The air cylinder of an acid valve sits on top of the valve's barrel. Heights are from the mounting board.
- Barrel: top at 163, with a 66 mm recess. The bellows' rim in it ends at 161 and must be backed.
- Four M8 tie screws on an 80 mm square clamp everything; their 16 mm washers bear at 198.9.
- Piston: 79.8 in diameter, from 191 to 205 when shut, lift 5.5. Stem: 23.8. Sliding O-rings at 198 and 170.5.
- Cap: M85 x 1.5, skirt down to 210.5, head 95 across, seating at 239.
- Pilot fitting: M5, thread 4 long, 10 mm hexagon, sealing on a flat; it must feed the space under the piston.
- If the bellows leaks, acid must show outside before it reaches the stem's seal.
- Air up to 7 bar; acid fumes. Build rate: 60 a year.

I need a pressure-tight bore that survives a leaking bellows, so the material is PVDF. The part is turned, then milled square at its foot and cross-drilled.

The foot is 96 square up to 198.9 and takes the tie screws. Above that the body is round, 95 in diameter, and the washers clear it by 1 mm. A 65.8 mm spigot, 2 long, backs the bellows' rim.

The stem runs in a 24 mm bore and the piston in an 80 mm one that starts at 185, which leaves 6 mm of air room under it. Cones 1.5 long lead both O-rings in. The round wall is 7.5 thick, so 7 bar gives 0.7 x 80 / 15 = 3.7 MPa. At the thread's relief 4.75 mm remain; the piston's 3200 N pulls there with 2.4 MPa.

The M5 port opens at 188, under the piston, from a spot-faced flat, 13 mm across and sunk 1.2 mm. The fitting's 10 mm hexagon measures 11.5 mm over its corners, so in an 11 mm spot-face it would catch on the rim and not seal; 13 mm clears the corners by 0.7 mm all round. Opposite, a 3 mm weep hole at 166.5 lets a leak out below the stem's seal.

CAD program (FreeCAD, mm):

```python
"""Transfer cylinder."""

import FreeCAD as App
import Part
from FreeCAD import Vector

M5 = (5, 0.8)
M8 = (8, 1.25)
RUN_OUT = 2  # pitches of a turned thread's relief
CLEAR = {3: 3.4, 4: 4.5, 5: 5.5, 8: 9, 10: 11}
PLAY = 0.2
LEAD_IN = 1.5

side = 96
top = 79
rim = 66
lift = 5.5
folds, leaf, gap = 16, 1.25, 1.5  # bellows
stem = 24
piston = 80
guide = 185
room = 6
piston_h = 14
cap = (85, 1.5)
head = 239
tie = M8
tie_l = 200
tie_pitch = 80
washer = 1.6

AIR_ROOM = 6
RIM_T = 6
CYLINDER_SPIGOT = 2
FOLD_W = 1
BELLOWS_ROOM = 2
TIE_TIP = 0.5  # the tie screws come in from the open side, and end in captive nuts this far over the mounting board; they take only 1.2 N m, so that the plastics don't creep
PILOT_SPOT = (13, 1.2)  # a flat for the pilot fitting's seal, wider than its hexagon's corners
UP = Vector(0, 0, 1)
TO_LEFT = Vector(-1, 0, 0)
TO_RIGHT = Vector(1, 0, 0)


def turned(*profile):
    """A profile of (diameter, z) revolved about z."""
    points = [Vector(d / 2, 0, z) for d, z in profile]
    return Part.Face(Part.makePolygon(points + points[:1])).revolve(Vector(0, 0, 0), UP, 360)


def hole(d, depth, mouth, out):
    """A round hole with its mouth on a face that looks along out."""
    return Part.makeCylinder(d / 2, depth, mouth, -out)


def corners(w, h):
    return [(sx * w / 2, sy * h / 2) for sx in (-1, 1) for sy in (-1, 1)]


piston_top = guide + room + piston_h
rim_seat = top - RIM_T
piston_foot = rim_seat + BELLOWS_ROOM
fold_pitch = 2 * leaf + gap + FOLD_W
bellows_rim = piston_foot + folds * fold_pitch
foot = bellows_rim + RIM_T
barrel_top = foot + CYLINDER_SPIGOT
# Height at which the square foot ends; the tie screws' washers bear there.
cylinder_square = tie_l + TIE_TIP - washer
shoulder = piston_top + lift - 0.5

# it seats on the barrel; its spigot backs the bellows' rim
square = Part.makeBox(side, side, cylinder_square - barrel_top, Vector(-side / 2, -side / 2, barrel_top))
square = square.makeFillet(4, [e for e in square.Edges if e.BoundBox.ZLength > 1])
spigot_d, head_d = rim - PLAY, side - 1
body = turned((0, foot), (spigot_d - 1, foot), (spigot_d, foot + 0.5), (spigot_d, barrel_top),
              (head_d, barrel_top), (head_d, head - 0.5), (head_d - 1, head), (0, head))
cylinder = square.fuse(body).removeSplitter()

# The groove in which the cap's thread ends, from its shoulder up
relief_d = cap[0] + 0.5
relief_top = shoulder + RUN_OUT * cap[1]
bore = turned((0, foot), (stem, foot), (stem, guide - LEAD_IN), (stem + LEAD_IN, guide), (piston, guide),
              (piston, shoulder - LEAD_IN), (piston + LEAD_IN, shoulder), (relief_d, shoulder),
              (relief_d, relief_top), (cap[0], relief_top), (cap[0], head), (0, head))
cylinder = cylinder.cut(bore)

pilot = Vector(side / 2, 0, guide + AIR_ROOM / 2)
cylinder_holes = [hole(CLEAR[tie[0]], cylinder_square - barrel_top, Vector(x, y, cylinder_square), UP)
                  for x, y in corners(tie_pitch, tie_pitch)]
cylinder_holes += [
    hole(*PILOT_SPOT, pilot, TO_RIGHT),
    hole(M5[0], (side - piston) / 2 + 1, pilot, TO_RIGHT),  # pilot port
    hole(3, (side - stem) / 2 + 1, Vector(-side / 2, 0, barrel_top + 3.5), TO_LEFT),  # weep hole, between bellows and stem seal
]
for tool in cylinder_holes:
    cylinder = cylinder.cut(tool)

result = cylinder
Part.show(result)
```
